Background: on each leg of a field robot a wheel motor sticks out sideways from a flat shield, above the crop. This cover keeps rain and leaves off it.

Datum: the motor's axis where it leaves the shield; x out from the shield, y sideways, z up.

- The motor is 68 mm across and ends at x = 93. A brake lever on its end reaches x = 101 and is turned by hand, 35 mm from the axis, with the cover on.
- The shield offers an M4 thread at y = 67, z = 26.6 for this part.
- A separate 2 mm cheek closes the −y side. Its middle plane is at y = −54 and its top edge at z = 40.6; it is joined to this part and has its own fixing.
- As the leg turns, a flat housing with 3 mm screw heads passes at z = 66.6.
- The crop's top is at z = −123.
- Loads: knocks from hands and foliage.
- 80 a year.

A hand has to reach the lever, so the cowl is a roof with cheeks, open below and at its outer end. It is laser-cut from 2 mm 5052 sheet and folded.

The roof is 110 mm wide, with its top at z = 56.6. That clears the motor by about 20 mm and stays 7 mm under the passing screw heads. It ends at x = 108, so the lever stays 7 mm inside.

The cheeks start at x = 4, where the bends of their ears begin. If the roof started there too, rain that runs down the shield would get through a 4 mm slot onto the motor. So the roof, with its sides down to z = 40.6, starts at x = 0.5. Once the cowl is screwed on, a bead of sealant closes that edge and the 4 mm notch over each cheek's ear.

The +y cheek is folded on. Its lower edge rises from 67 mm below the axis at the shield to above it at the outer end, which covers the motor's root and opens the way to the lever. An ear folded from it takes the M4 screw.

The other side has only a short flange, 16 mm deep. Two 124 mm cheeks on a 110 mm roof would foul the press tool at the last fold, so the second cheek is welded to this flange. The powder coat follows the welding.

CAD program (FreeCAD, mm):

```python
"""Motor cowl. Open below and at its end, where a hand reaches the brake's release lever.

The origin is the wheel's centre, z up. The brief's datum lies at (-92, 0, 263.4), and its x and y run against those used here.
"""

import math

import FreeCAD as App
import Part
from FreeCAD import Vector

SHROUD_T = 2
SHIELD_IN = -90
COWL_W, COWL_END, COWL_TIP, COWL_KNEE, COWL_R, COWL_TOP, COWL_EYE = 110, -200, 196, 268, 35, 320, (-154, 282)  # two raked cheeks under a roof
COWL_EAR, COWL_SCREWS = (76, 266, 300), [(-67, 290), (67, 290)]  # reach, lower and upper edge
COWL_SEAM = 304  # the second cheek is too deep to fold, and is welded on here and ground flush
COWL_GAP = 0.5  # from the shield to the roof and its sides; sealant closes it
CLEARANCE = {3: 3.4, 4: 4.5, 5: 5.5, 6: 6.6, 8: 9}
X, Y, Z = Vector(1, 0, 0), Vector(0, 1, 0), Vector(0, 0, 1)


def outline(*points):
    """A face through points; a fourth number rounds that corner. The first corner stays sharp."""
    corners = [Vector(*p[:3]) for p in points]
    edges, last = [], corners[0]
    for i in range(1, len(points)):
        at = corners[i]
        if len(points[i]) == 3:
            edges.append(Part.LineSegment(last, at).toShape())
            last = at
            continue
        radius = points[i][3]
        back = (corners[i - 1] - at).normalize()
        ahead = (corners[(i + 1) % len(corners)] - at).normalize()
        half = back.getAngle(ahead) / 2
        start = at + back * (radius / math.tan(half))
        end = at + ahead * (radius / math.tan(half))
        middle = at + (back + ahead).normalize() * (radius / math.sin(half) - radius)
        edges.append(Part.LineSegment(last, start).toShape())
        edges.append(Part.Arc(start, middle, end).toShape())
        last = end
    edges.append(Part.LineSegment(last, corners[0]).toShape())
    return Part.Face(Part.Wire(edges))


def cowl_cheek(way):
    """A raked cheek below the seam, with its ear."""
    t, seat, (reach, low, high) = SHROUD_T, SHIELD_IN - SHROUD_T, COWL_EAR
    outer, inner, root = way * COWL_W / 2, way * (COWL_W / 2 - t), seat - 2 * t
    cheek = outline(
        (root, outer, COWL_SEAM),
        (root, outer, COWL_TIP),
        (COWL_END, outer, COWL_KNEE, COWL_R),
        (COWL_END, outer, COWL_SEAM),
    ).extrude(Y * (-way * t))
    ear = outline(
        (root - t, inner, low),
        (seat, inner, low, 2 * t),
        (seat, way * reach, low),
        (seat - t, way * reach, low),
        (seat - t, outer, low, t),
        (root - t, outer, low),
    ).extrude(Z * (high - low))
    holes = [Part.makeCylinder(5 / 2, COWL_W, Vector(COWL_EYE[0], COWL_W / 2, COWL_EYE[1]), Y * -1)]
    holes += [Part.makeCylinder(CLEARANCE[4] / 2, t, Vector(seat, y, z), X * -1) for y, z in COWL_SCREWS]
    return cheek.fuse(ear).cut(holes)


t = SHROUD_T
side, edge = COWL_W / 2, SHIELD_IN - t - COWL_GAP
roof = outline(
    (edge, -side, COWL_SEAM),
    (edge, -side, COWL_TOP, 2 * t),
    (edge, side, COWL_TOP, 2 * t),
    (edge, side, COWL_SEAM),
    (edge, side - t, COWL_SEAM),
    (edge, side - t, COWL_TOP - t, t),
    (edge, t - side, COWL_TOP - t, t),
    (edge, t - side, COWL_SEAM),
).extrude(X * (COWL_END - edge))

result = roof.fuse(cowl_cheek(-1)).removeSplitter()
Part.show(result)
```
